Inside a steering servo, this wheel takes the drive from one pinion and passes it to another that is pressed into it. All heights are in millimetres from the underside of its teeth.

The driving pinion is steel: module 0.3, 11 teeth, 25°, shift +0.55, at 9.5 centres, toothed from z-0.4 to 1.7. Our wheel turns 4.82 times slower. A knock on the car puts 0.195 N m on it.

The driven pinion has a toothed spigot, 4.23 across, from z3.1 up to its shoulder at z4.6. It runs in a bush whose top is at z3.05.

That bush stands in a fixed boss in the middle of our wheel: Ø6.4 up to z1.35, then Ø4.4 up to z2.95. Another gear, Ø7.5, turns beside us at 9.5 centres from z1.75 up. Everything is greased. Quantity: 100,000 a year.

The teeth must run low and the spigot sits high, with a fixed boss between them, so the wheel becomes a hat.

The ratio gives 53 teeth, shifted by -0.88 to suit the centres. With a 1.3 mm face the roots see 25 / (1.3 x 0.3 x 0.3) = 214 MPa at the knock, so C360 brass is enough. The face also stays 0.45 mm under the neighbouring gear.

The hat is 9.4 mm across, which leaves about 1 mm to that gear. It is hollowed to 7.0 mm, 0.3 mm clear of the boss all round. Its roof is 1.4 mm thick with a 4.2 mm bore, so the spigot's teeth press in by 0.03 mm. The spigot stands 0.1 mm out below and takes the thrust on the bush.

Hat, rim and bore are turned in one chucking so that they run true. The hollow is turned from the other side, and the teeth are hobbed last.

CAD program (CadQuery, mm):

```python
"""Second wheel."""

import math
import cadquery as cq

pressure_angle = 25  # for strong roots
second_wheel_teeth = (0.3, 53, -0.88, 0.01, 0.04)  # module, count, shift, trim, backlash
second_face = 1.3
second_bore = 4.2
hat_d, hat_h, hat_bore, hat_roof = 9.4, 4.6, 7.0, 1.4  # the second wheel is a hat over its seat
edge_break, lead_in = 0.1, 0.3


def turned(profile):
    """A solid of revolution about z from its (radius, z) corners."""
    return cq.Workplane("XZ").polyline(profile).close().revolve(360, (0, 0, 0), (0, 1, 0))


def tip_d(teeth):
    module, count, shift, trim, _ = teeth
    return module * (count + 2 + 2 * shift) - 2 * trim


def tooth_outline(teeth):
    """Involute teeth, one of them on +x. They reach just past the blank, whose rim forms the tips."""
    module, count, shift, _, backlash = teeth
    angle, pitch = math.radians(pressure_angle), 2 * math.pi / count
    pitch_r = module * count / 2
    base_r, root_r, out_r = pitch_r * math.cos(angle), pitch_r - module * (1.25 - shift), tip_d(teeth) / 2 + 0.01
    thickness = module * (math.pi / 2 + 2 * shift * math.tan(angle)) - backlash

    def half(r):
        roll = math.acos(base_r / r)
        return thickness / (2 * pitch_r) + math.tan(angle) - angle - math.tan(roll) + roll

    def at(r, turn):
        return r * math.cos(turn), r * math.sin(turn)

    flank = [root_r + (out_r - root_r) * (i / 4) ** 1.5 for i in range(5)]
    foot, tip = half(root_r), half(out_r)
    outline = cq.Workplane("XY").moveTo(*at(root_r, -foot))
    for k in range(count):
        turn = k * pitch
        outline = (
            outline
            .spline([at(r, turn - half(r)) for r in flank[1:]], includeCurrent=True)
            .threePointArc(at(out_r, turn), at(out_r, turn + tip))
            .spline([at(r, turn + half(r)) for r in flank[-2::-1]], includeCurrent=True)
            .threePointArc(at(root_r, turn + pitch / 2), at(root_r, turn + pitch - foot))
        )
    return outline.close()


def rim(d, z0, z1, low=edge_break, high=edge_break):
    """Corners of an outside diameter from z0 up to z1, with its chamfers."""
    r = d / 2
    return [*([(r - low, z0)] if low else []), (r, z0 + low), (r, z1 - high), *([(r - high, z1)] if high else [])]


def bore(d, z1, z0, high=edge_break, low=edge_break):
    """Corners of a bore from z1 down to z0, with its chamfers."""
    r = d / 2
    return [*([(r + high, z1)] if high else []), (r, z1 - high), (r, z0 + low), *([(r + low, z0)] if low else [])]


roof_z = hat_h - hat_roof
wheel = turned([
    *rim(tip_d(second_wheel_teeth), 0, second_face), *rim(hat_d, second_face, hat_h, 0, lead_in),
    *bore(second_bore, hat_h, roof_z, low=0), *bore(hat_bore, roof_z, 0, 0, lead_in),
]).intersect(tooth_outline(second_wheel_teeth).extrude(hat_h))

result = wheel
```
